Turned by a hand knob's pinion, this wheel drives the wavelength shaft of a spectrophotometer and carries that shaft's weight on a bush flange just below. Heights run from the shaft's shoulder, where a 5.5 mm square begins: the brass pinion (22 teeth, module 1, 20°) stands 65 mm away and spans 2.4 to 9.9 mm, a 4 mm stop pin 39.1 mm from the axis reaches up to 5.9 mm, and the dial's hub begins at 12.1 mm. The wheel must turn 303° between its stops, pass about 1 N m when the knob is forced against one, and have no play on the square; the yearly need is 2,000.

The centre distance sets the teeth: 2 × 65 - 22 = 108 at module 1. That is a lot of teeth to cut, so at this volume the wheel is moulded in acetal, which runs dry against a metal pinion.

The square hole is 5.4 mm, a 0.1 mm press on the shaft, so the joint has no play. Round 2 mm reliefs at its corners keep the hub from cracking, and a 0.5 mm chamfer starts the press.

The rim is 7 mm high on a 2.5 mm web. Under the web a curved lug, 51° long, meets the pin at both ends of travel: 360 - 51 - 6 for the pin's width leaves 303°. At 1 N m the pin presses with 1,000 / 39.1 = 26 N, about 3 MPa on the lug. The web clears the pin's top by 1.1 mm.

The model, in CadQuery:

```python
"""Dial wheel. Pressed on the square down to its shoulder, it drives the dial shaft without play and carries it on the upper bush."""

import math
import cadquery as cq


def sin(angle):
    return math.sin(math.radians(angle))


def cos(angle):
    return math.cos(math.radians(angle))


def tan(angle):
    return math.tan(math.radians(angle))


def polar(radius, angle):
    return (radius * cos(angle), radius * sin(angle))


def bearing(line):
    return math.degrees(math.atan2(line.y, line.x))


KNOB_AT = cq.Vector(89, -68)
WINDOW_AT = cq.Vector(34, KNOB_AT.y)
SHORTEST = 190
LONGEST = 1100
END_STOPS = (SHORTEST - 5, LONGEST + 5)
MODULE, PINION_TEETH, WHEEL_TEETH, BACKLASH, DIAL_SWEEP = 1, 22, 108, 0.3, 300
CENTRES = MODULE * (PINION_TEETH + WHEEL_TEETH) / 2
DIAL_AT = cq.Vector(WINDOW_AT.x, KNOB_AT.y + math.sqrt(CENTRES**2 - (KNOB_AT.x - WINDOW_AT.x) ** 2))
SQUARE = 5.5
STOP_D = 4
STOP_AT = cq.Vector(72, -24)
WHEEL_RIM, WHEEL_WEB, WHEEL_H, WHEEL_GATE = (2.5, 9.5), 2.5, 12, 10.5
WHEEL_PRESS, WHEEL_RELIEF_D, WHEEL_RELIEFS = 0.1, 2, (4.2, 4.2)


def dial_angle(nm):
    return DIAL_SWEEP * (nm - SHORTEST) / (LONGEST - SHORTEST)


def boss(centre, z, tip, d, draft=1.5):
    """A drafted boss from z to its tip, which is d across."""
    root = d + 2 * abs(tip - z) * tan(draft)
    return cq.Solid.makeCone(root / 2, d / 2, abs(tip - z), cq.Vector(*centre, z), cq.Vector(0, 0, tip - z))


def gear(teeth, z):
    """The outline of an involute gear at z, with a tooth on +x."""
    pitch = MODULE * teeth / 2
    base, root, tip = pitch * cos(20), pitch - 1.25 * MODULE, pitch + MODULE

    def flank(r):
        roll = math.acos(min(1, base / r))
        return math.degrees((math.pi - BACKLASH / MODULE) / 2 / teeth + tan(20) - math.radians(20) - math.tan(roll) + roll)

    outline = cq.Workplane("XY", origin=(0, 0, z))
    for k in range(teeth):
        a = 360 * k / teeth
        rise, fall = [[polar(r, a + s * flank(r)) for r in (root, pitch, tip)] for s in (-1, 1)]
        outline = outline.lineTo(*rise[0]) if k else outline.moveTo(*rise[0])
        outline = outline.threePointArc(rise[1], rise[2]).lineTo(*fall[2]).threePointArc(fall[1], fall[0])
    return outline.close()


stop, (low, top) = STOP_AT - DIAL_AT, WHEEL_RIM
clear = math.degrees(math.asin(STOP_D / 2 / stop.Length)) - dial_angle(END_STOPS[0])

# lug that meets the stop pin at both ends
lug = (
    cq.Workplane("XZ")
    .polyline([(stop.Length + x, z) for x, z in ((-1.2, low), (1.2, low), (1.3, top - WHEEL_WEB), (-1.3, top - WHEEL_WEB))])
    .close()
    .revolve(360 - DIAL_SWEEP - 2 * clear, (0, 0, 0), (0, -1, 0))
    .rotate((0, 0, 0), (0, 0, 1), bearing(stop) - clear)
)

recess = (
    cq.Workplane("XY", origin=(0, 0, low))
    .circle(MODULE * WHEEL_TEETH / 2 - 4)
    .extrude(top - low - WHEEL_WEB)
)
square = cq.Workplane("XY").rect(SQUARE - WHEEL_PRESS, SQUARE - WHEEL_PRESS).extrude(WHEEL_H)
# round corners keep the hub from cracking
reliefs = cq.Workplane("XY").rarray(*WHEEL_RELIEFS, 2, 2).circle(WHEEL_RELIEF_D / 2).extrude(WHEEL_H)

wheel = (
    gear(WHEEL_TEETH, low)
    .extrude(top - low)
    .cut(recess)
    .union(boss((0, 0), top - WHEEL_WEB, 0, 11.5, 1))
    .union(boss((0, 0), top, WHEEL_H, 12, 1))
    .union(boss((WHEEL_GATE, 0), top, WHEEL_H, 2.5))
    .union(lug)
    .cut(square)
    .cut(boss((0, 0), WHEEL_H, 7, 8, 1))
    .cut(reliefs)
)
wheel = (
    wheel.faces("<Z")
    .edges(cq.selectors.BoxSelector((-5, -5, -1), (5, 5, 1), boundingbox=True))
    .chamfer(0.5)
)

result = wheel
```
